A camera rolls inside a large ring that runs on four rollers, two on each side. The rollers' studs stick out from a plate in front; their rear ends need joining in pairs. Design one part for both sides, 20 a year.

All positions are from the ring's axis, angles from the side's middle. The two studs end at 165.5 mm radius, at ±30°, each with an M4 thread. Radial load on a roller reaches 150 N.

A thumb screw, M4, is to be carried at 150 mm radius and −14°; it locks the ring for transport. A rubber buffer on the ring, 28 mm across at 148.5 mm radius, starts at 90° and should strike your part's end after about 51° of roll, from either direction.

The turning cradle sweeps out to 135 mm radius, and the yoke begins at 185 mm. Expect rain.

Joining the stud ends makes each pair share the load that acts along the line between them: 150 × sin 30° = 75 N from a roller. Square to that line, 150 × cos 30° = 130 N still bends each stud as a free pin, so the studs must be stiff enough for that alone. A flat arc joins them, laser-cut from 4 mm 6061, then tapped for the thumb screw and anodised.

It spans 144 to 174 mm radius, clear of cradle and yoke. Each end lies at 34°. The buffer's own radius covers 5.4° at 148.5 mm, so contact comes at 90 − 34 − 5.4 = 51°. Rounded corners of 6 mm finish the ends.

Load is small. Even 150 N along the line between the studs, about 16 mm off the arc's middle, gives some 7 MPa where a hole narrows the arc. That allows five 14 mm lightening holes, each with 8 mm of metal on both sides. They leave a gap round −14° for the lock thread. The stop blow is still to be tested.

CAD program (CadQuery, mm):

```python
"""Roller tie."""

import math
import cadquery as cq

CLEAR = {3: 3.4, 4: 4.5, 5: 5.5, 6: 6.6}
RING_R = 155
GROOVE_DEPTH, GROOVE_LAND = 4, 2
ROLLER_D = 28
ROLLER_LAND = 3
ROLLER_ANGLE = 30
ROLLER_R = RING_R - GROOVE_DEPTH + (ROLLER_LAND - GROOVE_LAND + ROLLER_D) / 2
TIE_T = 4
TIE_IN = 144
TIE_OUT = 174
TIE_ANGLE = 34
LOCK_R = 150
LOCK_ANGLE = -14
TIE_WINDOW_ANGLES = (-22, -5, 4, 13, 22)


def polar(radius, angle):
    return radius * math.cos(math.radians(angle)), radius * math.sin(math.radians(angle))


ROLLERS = [polar(ROLLER_R, a) for a in (-ROLLER_ANGLE, ROLLER_ANGLE)]


def sector(inner, outer, half_angle, thickness):
    """A piece of a ring about +x, with round corners."""
    return (
        cq.Workplane("XY")
        .moveTo(*polar(inner, -half_angle))
        .lineTo(*polar(outer, -half_angle))
        .threePointArc((outer, 0), polar(outer, half_angle))
        .lineTo(*polar(inner, half_angle))
        .threePointArc((inner, 0), polar(inner, -half_angle))
        .close()
        .extrude(thickness)
        .edges("|Z")
        .fillet(6)
    )


def make_roller_tie():
    return (
        sector(TIE_IN, TIE_OUT, TIE_ANGLE, TIE_T)
        .faces(">Z")
        .workplane(origin=(0, 0, TIE_T))
        .pushPoints(ROLLERS)
        .hole(CLEAR[4])
        .pushPoints([polar(LOCK_R, LOCK_ANGLE)])
        .hole(4)
        .pushPoints([polar((TIE_IN + TIE_OUT) / 2, a) for a in TIE_WINDOW_ANGLES])
        .hole(14)
    )


result = make_roller_tie()
```
